On an underwater vehicle each lifting eye lies under a removable cover, flush in the plastic deck. Something must support that cover from below and join it to the deck. It takes no lifting load.

Take the eye's centre as datum, with x pointing away from the payload bay.

- The deck is 12 mm ASA. Its notch is 348 mm wide, ends at x = 214 and is open toward the bay. At the fore eye a separate panel begins at the notch's port edge.
- The cover is also 12 mm thick, with flush M8 × 25 screws at x ±50 and ±150, y ±125, and a 180 mm hole for the crane's clutch.
- A rib's flange lies under the deck toward the bay, from x = -170 at the after eye and -255 at the fore one.
- Foam begins 25 mm under the deck.
- A person may step on the cover: 1 kN.
- The deck moves about 3 mm a metre against metal between cold water and sun.
- 48 a year.

The job is a flat frame that laps under the deck's edge and gives the cover threads that plastic would not hold for long. I cut it by laser from 12 mm 6061-T6 and tap eight M8 holes right through in a jig. Twelve millimetres is one and a half diameters of thread, and half of the 25 mm above the foam. It is hard anodised against seawater.

Outside it measures 405 × 400 mm. It reaches 26 mm past the notch on both sides and at the closed end, and that lap is the bonding face, except on the port side at the fore eye, where it only lies under the next panel. Toward the bay it stops at x = -165, 5 mm short of the rib's flange at the after eye. The corners have 20 mm radii. The 180 mm hole matches the cover's, so the clutch passes both.

An elastic adhesive holds it under the deck. Over 0.4 m the two materials move about 1.2 mm apart, which a stiff bond would have to resist.

That adhesive needs room, which a plain flat ring would not give it, with deck and cover both directly on its upper face. Squeezed thin, the adhesive would tear, since the ring's corners move up to 0.9 mm against the deck; laid thick, it would sink the cover below the deck. So I mill the lap 2 mm down on its three sides, just outside the cover's outline. Over 2 mm of adhesive, 0.9 mm is a shear of 45%, which an elastic one bears. The cover lies on the full 12 mm, flush with the deck, and its screws keep all their thread; the lap keeps 10 mm of metal.

The adhesive sets with deck and cover face down on a flat table and the ring resting on the cover, so that the rebate alone gives its thickness. Under the next panel at the fore eye the 2 mm stay open.

The model, in CadQuery:

```python
"""Lift ring. Bonded under the deck round its notch, with an elastic adhesive; carries the cover.

The origin lies straight above the eye's centre, in the ring's upper face."""

import cadquery as cq

LIFT_ROWS = ((50, 150), 125)
PLATE = 12
LIFT_HOLE = 180
LIFT_RING = ((-165, 240), 200)
LIFT_COVER, COVER_R = (210, 170), 8  # the cover's end and half width, and its corners
BOND = 2  # thickness of the adhesive, milled off the lap


def window(y, z, depth, radius):
    return (
        cq.Workplane("XY")
        .moveTo(sum(y) / 2, sum(z) / 2)
        .rect(abs(y[1] - y[0]), abs(z[1] - z[0]))
        .extrude(-depth)
        .edges("|Z")
        .fillet(radius)
    )


def both(*offsets):
    return [way * v for v in offsets for way in (-1, 1)]


LIFT_SCREWS = [(x, y) for x in both(*LIFT_ROWS[0]) for y in both(LIFT_ROWS[1])]
land = window((LIFT_RING[0][0] - 40, LIFT_COVER[0]), both(LIFT_COVER[1]), BOND, COVER_R)  # under the cover; runs out toward the bay
lap = window((LIFT_RING[0][0] - 10, LIFT_RING[0][1] + 10), both(LIFT_RING[1] + 10), BOND, 20).cut(land)

plate = window(LIFT_RING[0], both(LIFT_RING[1]), PLATE, 20).cut(lap)
plate = cq.Workplane("XY").add(plate.val()).pushPoints([(0, 0)]).hole(LIFT_HOLE)
plate = plate.pushPoints(LIFT_SCREWS).hole(8)  # tapped M8, right through

result = plate
```
